In mm from its hinge axis, x forward, this arm carries a coater's 2 kg lid, centred at x 119, and turns on a 6 mm pin in two 8 mm bushes, between friction washers 42 apart; four disc springs and a 15.75 wide brake plate sit at +y, together 3.9 deep. Three 4 mm shoulder screws, heads 7 across, at (48, 0) and (63.5, ±11) hold the lid's top 12 below the axis on springs 5 high, an M4 screw at (8.7, 8) works the lid switch, and M3 screws hold cover and lead clip and level the lid. A 5 mm lead crosses at y -9.5, beside the lid's thin earth wire, and leaves by a grommet for an 8 mm hole and 3 mm wall; horns at y -21 to -14 and 11 to 21 stop the arm at 120 degrees, 10.4 from the axis, against 40 N at 220; 200 a year.

Bush seats, brake pocket and lead way must all sit in one stiff piece, so I mill the arm from 6061 flat bar, 88 x 42 x 14 mm. The bush seats are reamed in line.

Behind the axis two prongs, 10 mm thick, meet the horns. Between them begins a slot 11 mm wide, which lets the lead cross close to the axis, where it moves least.

The slot opens into a tray with 5 mm walls and a 3 mm floor. The shoulder screws pass the floor in 4.3 mm holes, whose play lets the lid settle flat. The tray's 3 mm front wall takes the grommet.

Where slot and tray meet, the section modulus is about 420 mm3. Push and lid bend it there to (40 x 185 + 10 x 84) / 420 = 20 MPa, little for 6061.

A pocket 16 mm wide and 3.9 deep keys the brake plate to the arm.

The part in FreeCAD (millimetres):

```python
"""Arm. The lead and the lid's earth wire cross the pivot in its slot, and the lead runs on in its tray. Two prongs behind the pivot meet the stop when the lid is open."""

import FreeCAD as App
import Part
from FreeCAD import Vector

HINGE_DISC_HEIGHT = 0.6  # a DIN 2093 disc spring, at its fitted height
ARM_W, ARM_T, ARM_NOSE, ARM_TAIL, ARM_WALL, ARM_FLOOR = 42, 14, 74, 14, 5, 3
ARM_COVER_SCREWS = (42, 67)
ARM_TOP_SCREW = 6
NOSE_HOLE_Z = 1.5
ARM_TRAY, ARM_HEEL, ARM_CORNER, ARM_EDGE = 33, -7, 3, 0.8
ARM_FORK, PRONG_Z = (-14, 11), -3  # the gap between the prongs, and their underside
CABLE_Y, CABLE_SLOT, NOSE_HOLE, NOSE_WALL, ARM_TOP_TAP, HANGER_HOLE = -9.5, (36, 11), 8, 3, 4.6, 4.3
ARM_INSIDE, SLOT_Y = ARM_W - 2 * ARM_WALL, ARM_FORK[0] + CABLE_SLOT[1] / 2
HANGERS = [(48, 0), (63.5, -11), (63.5, 11)]
LEVELLER = (40, 10)
BUSH_D = 8
BRAKE_W, BRAKE_PLATE_T, BRAKE_DISCS = 16, 1.5, 4
BRAKE_DEPTH = BRAKE_PLATE_T + BRAKE_DISCS * HINGE_DISC_HEIGHT
PUSH_ROD = (8.7, 8)
SETTER_THREAD = 4
SETTER_L = 10
CLIP_REACH = 8
LEAD_CLIP = (40.5, CABLE_Y + CLIP_REACH)
PITCH = {2: 0.4, 3: 0.5, 4: 0.7, 5: 0.8, 6: 1}
CLEAR = {3: 3.4, 4: 4.5, 5: 5.5, 6: 6.6}
X = Vector(1, 0, 0)
Y = Vector(0, 1, 0)
Z = Vector(0, 0, 1)


def oblong(u, v, z, radius=0):
    """A block from u[0] to u[1], from v[0] to v[1] and from z[0] to z[1], with its upright edges rounded."""
    block = Part.makeBox(u[1] - u[0], v[1] - v[0], z[1] - z[0], Vector(u[0], v[0], z[0]))
    if radius:
        upright = [e for e in block.Edges if e.BoundBox.ZLength > (z[1] - z[0]) / 2]
        block = block.makeFillet(radius, upright)
    return block


def about(size, middle=0):
    return middle - size / 2, middle + size / 2


def holes(piece, places, diameter, depth=ARM_W, into=-Z):
    """Holes into the piece from the places on its face; right through it if they have no depth."""
    for p in places:
        piece = piece.cut(Part.makeCylinder(diameter / 2, depth, Vector(*p), into))
    return piece


def tapped(piece, places, size, depth, into=-Z):
    """Blind metric threads, drilled two pitches deeper."""
    piece = holes(piece, places, size, depth, into)
    return holes(piece, places, size - PITCH[size], depth + 2 * PITCH[size], into)


half = ARM_T / 2
through = about(ARM_T)

part = oblong((-ARM_TAIL, ARM_NOSE), about(ARM_W), through)
part = part.makeChamfer(ARM_EDGE, [e for e in part.Edges if e.CenterOfMass.z > half - 0.01])
part = part.cut(oblong((-2 * ARM_TAIL, ARM_HEEL), ARM_FORK, through, ARM_CORNER))
part = part.cut(oblong((-ARM_TAIL, ARM_HEEL), about(ARM_W), (PRONG_Z - ARM_T, PRONG_Z)))
part = part.cut(oblong(about(BRAKE_W), (ARM_W / 2 - BRAKE_DEPTH, ARM_W / 2), through))  # keys the brake plate
part = part.cut(oblong((ARM_TRAY, ARM_NOSE - NOSE_WALL), about(ARM_INSIDE), (ARM_FLOOR - half, half), ARM_CORNER))
part = part.cut(oblong((-2 * ARM_TAIL, CABLE_SLOT[0]), about(CABLE_SLOT[1], SLOT_Y), through, ARM_CORNER))
part = holes(part, [(0, -ARM_W / 2, 0)], BUSH_D, into=Y)
part = holes(part, [(ARM_NOSE, 0, NOSE_HOLE_Z)], NOSE_HOLE, NOSE_WALL, -X)
part = holes(part, [(x, y, half) for x, y in HANGERS], HANGER_HOLE)
part = holes(part, [(x, y, half) for x, y in (LEAD_CLIP, LEVELLER)], 3)
part = holes(part, [(*PUSH_ROD, half)], SETTER_THREAD)
part = holes(part, [(*PUSH_ROD, half)], CLEAR[SETTER_THREAD], ARM_T - SETTER_L)
for side in (-1, 1):
    part = holes(part, [(x, side * ARM_W / 2, 0) for x in ARM_COVER_SCREWS], 3, ARM_WALL + 1, Y * -side)
part = tapped(part, [(ARM_TOP_SCREW, 0, half)], 3, ARM_TOP_TAP)

result = part.removeSplitter()
Part.show(result)
```
